This is the upper surface of a drone's removable left wing panel, from the leading edge back to the control surfaces.

Datum: the leading edge at the panel's root.

- The panel is 763 mm long. Its leading edge sweeps back evenly by 569 mm, and the skin ends at a straight line 802 mm aft.
- The section is a symmetric four-digit aerofoil. Chord falls from 987 to 372 mm, half thickness inside the skin from 40 to 14.
- 6 mm ribs start at 0, 180, 354, 430 and 757 out; 6 mm spars at 612 and 796 aft. A matching lower skin meets it on the chord plane. Between the ribs, a printed nylon strip reaches 12 mm aft from the leading edge inside; both skins are bonded over it.
- A 6 g turn puts 1.6 kPa on it; it may bulge 5 mm at most.
- -20 to 50 °C, sun and rain. 60 a year, with low tooling cost.

Splitting the wing on its chord plane gives a shallow half shell, little over 40 mm deep, with no undercut. A sheet of PC-ABS can be vacuum-formed over one plug and trimmed, which suits 60 a year. The shallow draw also keeps the wall even.

The wall is 2 mm. The flattest bay lies between the two spars, 178 mm wide. With its edges bonded it bulges about 2.3 mm at 1.6 kPa, less than half of the limit.

This skin has no holes, so nothing disturbs the upper surface. Its front edge stops 0.075 mm above the chord plane, half of a 0.15 mm glued seam with the lower skin. The plastic grows more with heat than the wood under it, so the bond needs an elastic adhesive and a heat-cycle test.

CAD program (build123d, mm):

```python
"""Left upper wing skin.

The origin is the aircraft's nose tip: x runs toward the left wing tip, y aft (the station), z up from the chord plane.
The datum, the leading edge at the panel's root, is at x = 400.3, y = 1798, z = 0, on the skin's inner face.
"""

import math
from bisect import bisect
from functools import cache
from build123d import *

SKIN = 2
BUTT = 0.15 / 2  # on each side of a bonded seam between two panels
SEAM = 0.15  # on each side of a joint that comes apart
RIVET_NUT = 6  # the hole for an M4 rivet nut
PANEL = [(400, 1798, 2785, 40), (1180, 2380, 2738, 13.5)]
FIN = [(60, 1990, 2880, 60), (140, 2000, 2893, 40), (200, 2050, 2895, 29), (235, 2130, 2892, 24), (270, 2240, 2888, 21),
       (340, 2385, 2879, 17), (455, 2507, 2864, 12.5), (600, 2612, 2845, 8.5), (720, 2700, 2830, 4.5)]
ROOT = 400
TIP_JOINT = 1163
PLY = 6
JOINERS = {"main": (2250, 30, 766), "rear": (2480, 20, 592)}  # station, diameter, half length
BLOCK = 28
WING_RIBS = {"root": ROOT + 2 * SEAM, "inner": 580, "middle": 754, "outer": 830, "tip": TIP_JOINT - PLY}
WING_SCREWS = {"main": WING_RIBS["middle"] - BLOCK / 2, "rear": WING_RIBS["inner"] - BLOCK / 2}  # at the joiners' ends, where these are not bent
WING_END = 2600
ELEVATOR = 402
AILERON = 783
HINGE_LUGS = (38, 134, 333)
LUG = 4
SERVO_OFFSET = 10
SERVO_DISC = 19
ARM_PLATE = 4
HORN_SEAT = HINGE_LUGS[1] + LUG / 2 + 0.5
WING_SURFACES = {"aileron": AILERON, "elevator": ELEVATOR}
SERVO_SPANS = {which: start + HORN_SEAT - SERVO_DISC for which, start in WING_SURFACES.items()}  # mounting faces: arm and horn lie in one plane
WING_SERVO = 2530
SERVO_HATCH = 80
COVER_SHIFT = 6
COVER_SCREWS = (39, 29)
ROD_EXIT = (2574, 16)
COVER = WING_SERVO + SERVO_OFFSET
BALL_CENTRE = 7
LINK_OFFSET = SERVO_DISC + ARM_PLATE + BALL_CENTRE  # from the mounting face to the pushrod
SIDES = (1, -1)  # left and right, or upper and lower


def between(rows, s):
    """The row at s, on a fair curve through the given rows that never overshoots them."""
    k = min(max(bisect([r[0] for r in rows], s) - 1, 0), len(rows) - 2)
    step = rows[k + 1][0] - rows[k][0]
    t, out = (s - rows[k][0]) / step, []
    for c in range(1, len(rows[0])):
        rate = [(rows[j + 1][c] - rows[j][c]) / (rows[j + 1][0] - rows[j][0]) for j in (max(k - 1, 0), k, min(k + 1, len(rows) - 2))]
        p, q = (2 * a * b / (a + b) if a * b > 0 else 0 for a, b in zip(rate, rate[1:]))
        out.append((1 - t) ** 2 * ((1 + 2 * t) * rows[k][c] + t * step * p) + t * t * ((3 - 2 * t) * rows[k + 1][c] + (t - 1) * step * q))
    return out


def four_digit(c):
    """Thickness of a four-digit aerofoil at this share of the chord, 1 at its thickest."""
    return 2.969 * c ** 0.5 - 1.26 * c - 3.516 * c ** 2 + 2.843 * c ** 3 - 1.03 * c ** 4


def curve(points):
    return Edge.make_spline([Vector(p) for p in points], parameters=list(range(len(points))))


def straights(*points):
    return [Edge.make_line(a, b) for a, b in zip(points, points[1:])]


def aerofoil(rows, s, t):
    """Station and half thickness: t runs from the trailing edge on one side (-1) round the nose (0) to it on the other (1)."""
    nose, tail, thick = between(rows, s)
    return Vector(nose + (tail - nose) * t * t, math.copysign(thick * four_digit(t * t), t))


def foil_point(rows, s, t, depth, span=0):
    """The point of section s this deep under the skin's outside; with span, of a square-edged plate that reaches so much further."""
    along = (aerofoil(rows, s, t + 1e-4) - aerofoil(rows, s, t - 1e-4)).normalized()
    out = Vector(-along.Y, along.X)
    slope = out.dot(aerofoil(rows, s + 0.5, t) - aerofoil(rows, s - 0.5, t))
    return aerofoil(rows, s, t) + out * ((SKIN - depth) * math.hypot(1, slope) + min(slope * span, 0))


def foil_half(rows, s, y, depth=SKIN):
    """Half thickness at station y, well aft of the leading edge."""
    nose, tail, thick = between(rows, s)
    return thick * four_digit((y - nose) / (tail - nose)) + SKIN - depth


def foil_plane(rows, s):
    """Where section s lies: its x is the station."""
    return Plane((0, 0, s), x_dir=(0, 1, 0), z_dir=(0, 0, 1)) if rows is FIN else Plane.YZ.offset(s)


def foil_body(rows, places, depth):
    """The wing panel or the fin through sections at these places."""
    sections = [[foil_plane(rows, s).from_local_coords(foil_point(rows, s, k / 14, depth)) for k in range(-14, 15)] for s in places]
    return Solid.make_loft([Wire([curve(points), *straights(points[-1], points[0])]) for points in sections])


@cache
def panel_body(depth):
    return foil_body(PANEL, (380, 1185), depth)


def slab(x=(-1300, 1300), y=(-50, 3000), z=(-300, 800)):
    """A block between two values on each axis."""
    x, y, z = sorted(x), sorted(y), sorted(z)
    return Solid.make_box(x[1] - x[0], y[1] - y[0], z[1] - z[0], Plane((x[0], y[0], z[0])))


def skin_panel(outside, inside, trim, holes=()):
    with BuildPart() as panel:
        add(outside & trim)
        add(inside, mode=Mode.SUBTRACT)
        for plane, diameter in holes:
            with Locations(plane):
                Cylinder(diameter / 2, 20, mode=Mode.SUBTRACT)
    return panel.part


def under_wing(side, x, y, depth=0):
    """A plane that touches the lower wing skin there, its z pointing out."""
    out = Vector(side * (foil_half(PANEL, x - 0.5, y) - foil_half(PANEL, x + 0.5, y)), foil_half(PANEL, x, y - 0.5) - foil_half(PANEL, x, y + 0.5), -1)
    return Plane((side * x, y, -foil_half(PANEL, x, y)), z_dir=out).offset(SKIN - depth)


def cover_screws(which, side, depth=0):
    middle = SERVO_SPANS[which] + COVER_SHIFT
    return [under_wing(side, middle + u * COVER_SCREWS[0], COVER + v * COVER_SCREWS[1], depth) for u in SIDES for v in SIDES]


def wing_holes(side, face):
    upright = [(x, JOINERS[which][0], 14) for which, x in WING_SCREWS.items()]
    upright += [hole for x in SERVO_SPANS.values() for hole in ((x + LINK_OFFSET, *ROD_EXIT), (x + COVER_SHIFT, COVER, SERVO_HATCH))]
    holes = [(Plane((side * x, y, -foil_half(PANEL, x, y, -3)), z_dir=(0, 0, -1)), diameter) for x, y, diameter in upright]
    return holes + [(plane, RIVET_NUT) for which in SERVO_SPANS for plane in cover_screws(which, side)] if face < 0 else []


def wing_body(side, depth):
    return panel_body(depth) if side > 0 else panel_body(depth).mirror(Plane.YZ)


side = 1
face = 1

trim = slab((side * WING_RIBS["root"], side * (TIP_JOINT - SEAM)), (0, WING_END), (face * BUTT, face * 100))

result = skin_panel(wing_body(side, 0), wing_body(side, SKIN), trim, wing_holes(side, face))
```
